Please design the pinion for the motor of a small toy gearbox.

The motor's shaft is 2.0 mm in diameter with a straight knurl at its end, and stands 9 mm out of the motor's face. The motor's bearing nose takes up the first 1.6 mm of that. Measured from the face, the wheel that it drives lies from 6.3 to 8.8 mm. That wheel is acetal, with 36 teeth of module 0.5, a 20° pressure angle and a profile shift of −0.25. Its axis is 11.1 mm away, and it must turn once for every 4.5 turns of the motor.

The motor runs at up to 10,000 rpm and stalls at 4.5 mN m, with frequent reversals. The pinion must neither slip nor creep along the shaft. The gearbox is greased and is never opened by the user. The toy sells 200,000 a year at a very low price, so no separate fastener.

A ratio of 4.5 to a 36-tooth wheel means 8 teeth, and with so few the roots are the problem. A profile shift of 0.45 thickens them and limits undercut. The tip circle comes to 5.3 mm and the root circle to 3.1 mm.

At stall the tooth force is only 4.5 / 2 = 2.3 N, so a moulded plastic pinion is enough. I choose nylon, since it runs quietly against acetal and wears less than acetal on acetal.

The pinion is pressed on. Its bore is 1.96 mm on the 2.0 mm shaft, and the knurl bites in to carry the torque. Under the tooth roots only 0.57 mm of wall is left round the bore, which is little for a press fit. So I add a plain hub of 4.4 mm, 1.9 mm long, with a 1.2 mm wall. The whole piece is 5.5 mm long and ends flush with the shaft, clear of the motor's nose. The teeth are 3.6 mm long and overlap the wheel at both ends. A chamfer on the hub's side guides the shaft in.

The model, in FreeCAD:

```python
"""Motor pinion, on the motor's axis. The motor's face lies at z = -8.9 and its shaft points down, to z = -17.9; the hub is on top, toward the motor."""

import math
import FreeCAD as App
import Part
from FreeCAD import Vector

MESHES = [(0.5, 8, 36), (0.5, 10, 36), (0.5, 10, 36), (0.6, 10, 32)]  # module, pinion and wheel, from the motor to the shaft
PRESSURE, BACKLASH = 20, 0.07
PINION_FORM, WHEEL_FORM = (0.45, 0.88, 1.35), (-0.25, 1.1, 1.25)  # shift, addendum, dedendum; contact ratio over 1.15 with all play taken up
MOTOR_PINION = (3.6, 5.5, 4.4)  # length of its teeth, its whole length, and its hub
MOTOR_Z = -8.9
MOTOR_SHAFT = 2
MOTOR_SHAFT_L = 9
PINION_PRESS = 0.04


def polar(r, degrees):
    return Vector(r * math.cos(math.radians(degrees)), r * math.sin(math.radians(degrees)), 0)


def lead_in(d, at, mouth, way, size=0.3):
    """The chamfer at the mouth of a hole that runs along way."""
    return Part.makeCone(d / 2 + size, d / 2 - size, 2 * size, Vector(at[0], at[1], mouth), Vector(0, 0, way))


def teeth(stage, wheel):
    """The section of a stage's involute wheel or pinion, with a tooth on +X."""
    module, count = MESHES[stage][0], MESHES[stage][2 if wheel else 1]
    shift, addendum, dedendum = WHEEL_FORM if wheel else PINION_FORM
    pitch, angle = module * count / 2, math.radians(PRESSURE)
    base, tip, root = pitch * math.cos(angle), pitch + module * (addendum + shift), pitch - module * (dedendum - shift)
    involute = lambda a: math.tan(a) - a
    thick = module * (math.pi / 2 + 2 * shift * math.tan(angle)) - BACKLASH / 2
    half = lambda r: math.degrees(thick / (2 * pitch) + involute(angle) - involute(math.acos(min(base / r, 1))))
    start = max(base, root)
    foot = math.degrees(math.asin(start / root * math.sin(math.radians(half(start)))))  # under the base circle a tooth keeps its thickness
    flank, edges = (start, (start + tip) / 2, tip), []
    for k in range(count):
        at, after = 360 * k / count, 360 * (k + 1) / count
        rising = [polar(r, at - half(r)) for r in flank]
        falling = [polar(r, at + half(r)) for r in reversed(flank)]
        if start > root:
            edges.append(Part.LineSegment(polar(root, at - foot), rising[0]).toShape())
        edges.append(Part.Arc(*rising).toShape())
        edges.append(Part.LineSegment(rising[-1], falling[0]).toShape())
        edges.append(Part.Arc(*falling).toShape())
        if start > root:
            edges.append(Part.LineSegment(falling[-1], polar(root, at + foot)).toShape())
        edges.append(Part.LineSegment(polar(root, at + foot), polar(root, after - foot)).toShape())
    return Part.Face(Part.Wire(edges))


low, (face, long, hub) = MOTOR_Z - MOTOR_SHAFT_L, MOTOR_PINION
pinion = teeth(0, False).translated(Vector(0, 0, low)).extrude(Vector(0, 0, face))
pinion = pinion.fuse(Part.makeCylinder(hub / 2, long - face, Vector(0, 0, low + face))).removeSplitter()
pinion = pinion.cut(Part.makeCylinder((MOTOR_SHAFT - PINION_PRESS) / 2, long, Vector(0, 0, low)))
pinion = pinion.cut(lead_in(MOTOR_SHAFT - PINION_PRESS, (0, 0), low + long, -1))

result = pinion.removeSplitter()
Part.show(result)
```
